Three wire terminals must stand 5 mm off a flat back plate, and this part lies between. From the middle terminal's centre, the others are 21.5 mm above and below. Each has a foot of 8 x 24 mm, tilted by 30 degrees, with a 3 mm dowel at its centre and M3 bolts at (-4, +6.9) and (+4, -6.9) mm from it. Dowels and bolts run on through the plate. Each wire pulls with up to 70 N, 15.5 mm above the foot's underside. The same pattern occurs mirrored at the plate's other side, and both sides repeat on the rear face. That makes four per unit and 40 a year.

The part is a spacer that must keep three feet square to the plate, so flat, parallel faces matter most. It is milled from aluminium, 5 mm thick.

The outline is 23 x 72 mm with 1 mm corner radii. It supports the tilted feet over their whole length, the outermost reaching 34 mm from the middle terminal. At least 5 mm of metal is left between each bolt hole and the edge.

The holes are plain and go straight through: 3.4 mm for the bolts and 3.1 mm for the dowels. With no countersink or step, the part can be turned over, and one piece serves the mirrored places too. The dowels hold the feet against the wires' pull, so the bolts only clamp them and keep them from tipping.

CAD program (build123d, mm):

```python
"""Carrier, about the middle of its outline and thickness, y up; the middle terminal's centre is at (-0.5, +0.5)."""

import math
from build123d import *

SLIP = 0.1  # on a dowel's hole
CLEAR = {3: 3.4, 4: 4.5}
DOWEL_D = 3
ROWS, ROW_PITCH = 3, 21.5
CARRIER_W, CARRIER_H, CARRIER_T, CARRIER_X, CARRIER_R = 23, 72, 5, 37, 1
POST_X, POST_TOP_Z, POST_TILT = 36.5, 369, 30
POST_ZS = [POST_TOP_Z - row * ROW_PITCH for row in range(ROWS)]
CARRIER_Z = POST_ZS[1] - 0.5
POST_SCREWS = 16


def sin(angle):
    return math.sin(math.radians(angle))


def cos(angle):
    return math.cos(math.radians(angle))


def post_dowels():
    """x and height of the right-hand posts' middles."""
    return [(POST_X, z) for z in POST_ZS]


def post_bolts():
    """x and height of the right-hand posts' bolts."""
    return [(x - end * sin(POST_TILT) * POST_SCREWS / 2, z + end * cos(POST_TILT) * POST_SCREWS / 2) for x, z in post_dowels() for end in (1, -1)]


def carrier_holes():
    return {d: [(x - CARRIER_X, z - CARRIER_Z) for x, z in spots] for d, spots in ((CLEAR[3], post_bolts()), (DOWEL_D + SLIP, post_dowels()))}


with BuildPart() as carrier:
    with BuildSketch():
        RectangleRounded(CARRIER_W, CARRIER_H, CARRIER_R)
        for diameter, spots in carrier_holes().items():
            with Locations(*spots):
                Circle(diameter / 2, mode=Mode.SUBTRACT)
    extrude(amount=CARRIER_T / 2, both=True)

result = carrier.part
```
